- One clear piece to narrow the beams of a scanner's flash lamps and support the window in front of them.
- Datum: middle of the lamp board's front face; z towards the window.
- White lamps to be narrowed: (±4.5, ±22), (±13.5, ±22), (±26.3, ±6.5). Green lamps at (±26.3, 0) and (0, ±22) stay wide. Keep 1.3 mm free over the board.
- Board: 63.6 × 56.8 mm, corners cut at 45°. M2.5 screws (heads 4.7 × 1.4 mm) at (±22, ±17.5) pass through this piece and the board.
- A 25 mm square light baffle passes through at (−4, 0).
- Window: back at z 4.9, held on soft tape. Its frame starts at about x ±30.5 and y ±27. It must not be pushed in.
- Room: 67 × 58 mm.
- Inside a sealed case, up to about 75 °C; 4,000 a year.

Twelve lenses in fixed places are cheapest as one moulding. Polycarbonate is clear and bears 75 °C. The gate is at one end, away from the lenses.

The plate is 1.5 mm thick and follows the board's outline, with a 26 mm square hole for the baffle. Four bosses hold it 1.4 mm off the board, clear of the lamps, and take the screws.

Over each white lamp stands a dome 5 mm across and 1.4 mm high, with a radius of 2.9 mm. Its focal length is 2.9/0.585 = 5 mm. The lamp sits closer than that, so the beam narrows but still spreads over the belt. The green lamps shine through the flat plate.

Domes and screw heads end 0.6 mm short of the window. Eight posts, 1.8 mm across and 2 mm high, reach it at the edge of its frame, where they take little light. They keep a push from peeling the window off its tape.

CAD program (CadQuery, mm):

```python
"""Lens array. z = 0 is the scanner's front face, 8.4 in front of the lamp board's front face; z runs towards the board."""

import cadquery as cq


def four(x, y, centre=0):
    """The corners of a rectangle whose centre lies on the x axis."""
    return [(centre + i * x, j * y) for i in (-1, 1) for j in (-1, 1)]


CLEARANCE = {2: 2.4, 2.5: 2.9, 3: 3.4, 4: 4.5, 5: 5.5}
LENS_X = -4
LIGHT_SCREWS = four(22, 17.5)
BOSS_D = 5.6
FACE_T = 2
PANE_T = 1.5
PANE_TOP = FACE_T + PANE_T
LEDS = four(4.5, 22) + four(13.5, 22) + four(26.3, 6.5)
LIGHT_BOARD = (31.8, 28.4, 35.5)
LIGHT_Z = 8.4
LIGHT_HOLE = 26
ARRAY_T, ARRAY_GAP, DOME_D, DOME_H = 1.5, 1.4, 5, 1.4
PANE_POSTS, PANE_POST_D = four(9, 27.2) + four(30.6, 10), 1.8  # they back the light window
ARRAY_Z = LIGHT_Z - ARRAY_GAP - ARRAY_T


def octagon(size, corner=4):
    """size: half length, half width, and how far out the cut corners lie."""
    a, b, n = size
    c = n * 2**0.5
    points = [
        (a, c - a), (c - b, b), (b - c, b), (-a, c - a),
        (-a, a - c), (b - c, -b), (c - b, -b), (a, a - c),
    ]
    return cq.Sketch().polygon(points + points[:1]).vertices().fillet(corner)


def level(z):
    return cq.Workplane("XY", origin=(0, 0, z))


dome_r = (DOME_D**2 / 4 + DOME_H**2) / (2 * DOME_H)
dome = (
    cq.Workplane("XY")
    .sphere(dome_r)
    .translate((0, 0, dome_r))
    .intersect(cq.Workplane("XY").circle(DOME_D).extrude(DOME_H))
    .solids()
    .val()
)
domes = (
    level(ARRAY_Z - DOME_H)
    .pushPoints(LEDS)
    .eachpoint(lambda loc: dome.moved(loc))
)

window = (
    level(ARRAY_Z)
    .center(LENS_X, 0)
    .rect(LIGHT_HOLE, LIGHT_HOLE)
    .extrude(ARRAY_T)
    .edges("|Z")
    .fillet(2)
)
posts = (
    level(ARRAY_Z)
    .pushPoints(PANE_POSTS)
    .circle(PANE_POST_D / 2)
    .extrude(PANE_TOP - ARRAY_Z, taper=3)
)
bosses = level(LIGHT_Z).pushPoints(LIGHT_SCREWS).circle(BOSS_D / 2).extrude(-ARRAY_GAP)
screw_holes = (
    level(LIGHT_Z)
    .pushPoints(LIGHT_SCREWS)
    .circle(CLEARANCE[2.5] / 2)
    .extrude(-ARRAY_GAP - ARRAY_T)
)

result = (
    level(ARRAY_Z)
    .placeSketch(octagon(LIGHT_BOARD))
    .extrude(ARRAY_T)
    .cut(window)
    .union(domes)
    .union(posts)
    .union(bosses)
    .cut(screw_holes)
)
```
